- Keeps dust out of one unused RJ45 port; a user opens it with a fingernail, with 5 N at most, and it stays shut by itself.
- Datum: hinge axis, at the port's centre; y back, z up (mm).
- Hinge: two round pockets of 1.5 in the frame, reaching x ±5.4, with a rear mouth of 1.2 and a slot 8.4 wide between them.
- Frame: front face at y -1.3; opening from z 1.5 to 13.8.
- Catch: ridges hang 0.4 from the opening's top edge, peak at y -0.8, from x ±6.2 outwards.
- Behind: the jack's face at y 1.1. Beside: the next flap's centre, 16.8 away.
- It swings 130° forward and down, onto a stop.
- Indoors, -10 to +60 °C.
- 480,000 a year.

The catch has to be a spring in the same piece, so I mould the flap in clear polycarbonate, which stands the strain. The plate is 1.3 mm thick and 16.2 mm wide, 0.6 mm short of the next one. Its pins, also 1.3 mm, snap through the 1.2 mm mouths, and an 8 mm tongue joins them to the plate.

Slits of 0.5 mm under the top edge free two arms, 1 mm high. Each carries a bead 4.8 mm from its root. Shut, the beads lie unloaded behind the ridges. On opening they must duck 0.33 mm, which the slit allows. The strain is 1.5 x 1 x 0.33 / 4.8² = 2.1%, and the push on each bead about 2.3 N. I expect 2 to 3 N at the grip, to be tested.

The grip, 8 mm wide, lies against the frame's face and leans forward at its top to let a nail in. A raised arrow shows the way down. Open, the small pins bear only about 6 N at the grip by my estimate.

The part in FreeCAD (millimetres):

```python
"""Dust flap."""

import math

import FreeCAD as App
import Part
from FreeCAD import Vector

PORT_PITCH = 16.8
FRAME_T = 2
PIVOT_Y = -0.7
FLAP_W, FLAP_T, FLAP_FROM, FLAP_TOP = PORT_PITCH - 0.6, 1.3, 2.4, 13.3
TONGUE_W = 8
PIN_L = 1.2
GRIP_Y, GRIP_TOP = -FRAME_T - PIVOT_Y, 16.5
GRIP = [(GRIP_Y, FLAP_TOP), (GRIP_Y, FLAP_TOP + 1.1), (GRIP_Y - 0.8, GRIP_TOP), (GRIP_Y - 0.8 - FLAP_T, GRIP_TOP),
        (GRIP_Y - FLAP_T, FLAP_TOP + 0.9), (GRIP_Y - FLAP_T, FLAP_TOP)]
ARROW, ARROW_H = [(0, 4), (2.3, 7), (1, 7), (1, 10.8), (-1, 10.8), (-1, 7), (-2.3, 7)], 0.2
ARM_ROOT, ARM_H, ARM_SLIT, BEAD_X, BEAD_Z, BEAD_L = 2.2, 1, 0.5, 7, 13.1, 1


def prism(points, direction):
    """Closed polygon, extruded."""
    return Part.Face(Part.makePolygon(points + points[:1])).extrude(direction)


skin = FLAP_T / 2
tongue = Part.makeBox(TONGUE_W, FLAP_T, FLAP_FROM, Vector(-TONGUE_W / 2, -skin, 0))
flap = Part.makeBox(FLAP_W, FLAP_T, FLAP_TOP - FLAP_FROM, Vector(-FLAP_W / 2, -skin, FLAP_FROM))
corners = [e for e in flap.Edges if abs(e.tangentAt(e.FirstParameter).y) > 0.99]
flap = flap.makeFillet(0.6, corners).fuse(tongue)

# Slits with a round inner end, open at the sides of the flap
slit_r = ARM_SLIT / 2
slit_z = FLAP_TOP - ARM_H - slit_r
for side in (-1, 1):
    x_round, x_out = side * (ARM_ROOT + slit_r), side * FLAP_W
    low, high = Vector(x_round, -FLAP_T, slit_z - slit_r), Vector(x_round, -FLAP_T, slit_z + slit_r)
    low_out, high_out = Vector(x_out, -FLAP_T, low.z), Vector(x_out, -FLAP_T, high.z)
    outline = Part.Wire([
        Part.Arc(low, Vector(side * ARM_ROOT, -FLAP_T, slit_z), high).toShape(),
        Part.makeLine(high, high_out),
        Part.makeLine(high_out, low_out),
        Part.makeLine(low_out, low),
    ])
    flap = flap.cut(Part.Face(outline).extrude(Vector(0, 2 * FLAP_T, 0)))

pin_l = TONGUE_W + 2 * PIN_L
flap = flap.fuse(Part.makeCylinder(skin, pin_l, Vector(-pin_l / 2, 0, 0), Vector(1, 0, 0)))

# Beads, as far as they stand out of the top edge
bead_y = math.sqrt(skin**2 - (FLAP_TOP - BEAD_Z)**2)
for x in (-BEAD_X, BEAD_X):
    front = Vector(x - BEAD_L / 2, -bead_y, FLAP_TOP)
    back = Vector(x - BEAD_L / 2, bead_y, FLAP_TOP)
    crest = Vector(x - BEAD_L / 2, 0, BEAD_Z + skin)
    outline = Part.Wire([Part.Arc(front, crest, back).toShape(), Part.makeLine(back, front)])
    flap = flap.fuse(Part.Face(outline).extrude(Vector(BEAD_L, 0, 0)))

# Finger grip on its neck, and the arrow
neck_l = FLAP_T - GRIP_Y
# The neck's sides have a point where the slit ends touch them
neck_outline = [(-ARM_ROOT, FLAP_TOP - FLAP_T), (ARM_ROOT, FLAP_TOP - FLAP_T), (ARM_ROOT, slit_z),
                (ARM_ROOT, FLAP_TOP), (-ARM_ROOT, FLAP_TOP), (-ARM_ROOT, slit_z)]
neck = prism([Vector(x, -skin, z) for x, z in neck_outline], Vector(0, skin - neck_l, 0))
grip = prism([Vector(-TONGUE_W / 2, y, z) for y, z in GRIP], Vector(TONGUE_W, 0, 0))
arrow = prism([Vector(x, -skin, z) for x, z in ARROW], Vector(0, -ARROW_H, 0))

result = flap.fuse(neck).fuse(grip).fuse(arrow).removeSplitter()
Part.show(result)
```
